Two scissor blades, each 1.8 mm thick, are held together by this nut and a screw. Put z = 0 on the outer face of the upper blade. That blade has a 6 mm round hole and must turn freely on the nut. The lower blade, from z = -1.8 to -3.6, has a 6 mm hole with two flats 4.8 mm apart, and must keep the nut from turning. An M3 x 0.5 screw, 5 mm long, enters from below with its head at z = -4; a disc spring between head and lower blade pulls with up to 100 N. The spring must keep clamping after the faces wear by 0.15 mm. On top, a plastic cover up to 5 mm high will be moulded on and must not come off. A blocked cut puts 1,150 N sideways between the blades. The use is indoors, sometimes damp; 500,000 are needed each year.

One part has to be a bearing above and a key below. Brass runs well against hard steel and doesn't rust, and it can be cold headed, since every step here leaves the die along the axis.

The journal is 5.9 mm across and 1.5 mm long: 1,150/(5.9 x 1.5) = 130 MPa. Below it two flats, 4.7 mm apart, enter the lower blade by 1.5 mm. The key is more heavily loaded and should be proved on headed samples.

The journal ends 0.3 mm above the lower blade, and the key 0.3 mm short of the spring. Nothing bottoms as the faces wear, so the spring keeps clamping.

An 8 mm collar bears on the upper blade. Above it an 8.8 mm flange overhangs by 0.4 mm, for the cover to grip. The M3 thread runs right through and engages about 4 mm of the screw. A countersink and a small lead-in ease assembly.

The part in CadQuery (millimetres):

```python
"""Pivot nut."""

import cadquery as cq

BLADE_T = 1.8  # ground from 2.2 mm strip
THREAD = 3
PIVOT_HOLE, FLATS, PLAY = 6, 4.8, 0.1  # punched: round in the upper blade, with two flats in the lower blade
JOURNAL_D, KEY_AF = PIVOT_HOLE - PLAY, FLATS - PLAY
TAKE_UP = 0.3  # the round journal ends so far before the lower blade, and the key so far before the spring
LEAD_IN = 0.25  # at the end of the key
NUT_H, MOUTH_D = 2.5, 3.4  # height above the blade, and countersink
NUT_HEAD = [(4, 0, 0.2), (4, 0.7, 0.15), (4.4, 0.7, 0.2), (4.4, 1.4, 0.3), (2.8, NUT_H, 0.5)]  # collar and flange
KEY_TOP, NUT_FOOT = TAKE_UP - BLADE_T, TAKE_UP - 2 * BLADE_T


def nut_section():
    """Half the nut's section; z = 0 is the face that bears on the upper blade."""
    journal = JOURNAL_D / 2
    return (
        cq.Workplane("XZ")
        .polyline([(0, NUT_FOOT), (journal - LEAD_IN, NUT_FOOT), (journal, NUT_FOOT + LEAD_IN), (journal, 0),
                   *[(r, z) for r, z, _ in NUT_HEAD], (0, NUT_H)])
        .close()
    )


def nut_body():
    body = nut_section().revolve(360, (0, 0, 0), (0, 1, 0))
    for r, z, radius in NUT_HEAD:
        body = (
            body.edges("%CIRCLE")
            .filter(lambda e: abs(e.radius() - r) < 1e-4 and abs(e.Center().z - z) < 1e-4)
            .fillet(radius)
        )
    beside_key = (
        cq.Workplane("XY")
        .workplane(offset=NUT_FOOT)
        .rect(3 * JOURNAL_D, 3 * JOURNAL_D)
        .rect(KEY_AF, 2 * JOURNAL_D)
        .extrude(KEY_TOP - NUT_FOOT)
    )
    return body.cut(beside_key)


result = nut_body().faces("<Z").workplane().cskHole(THREAD, MOUTH_D, 90)
```
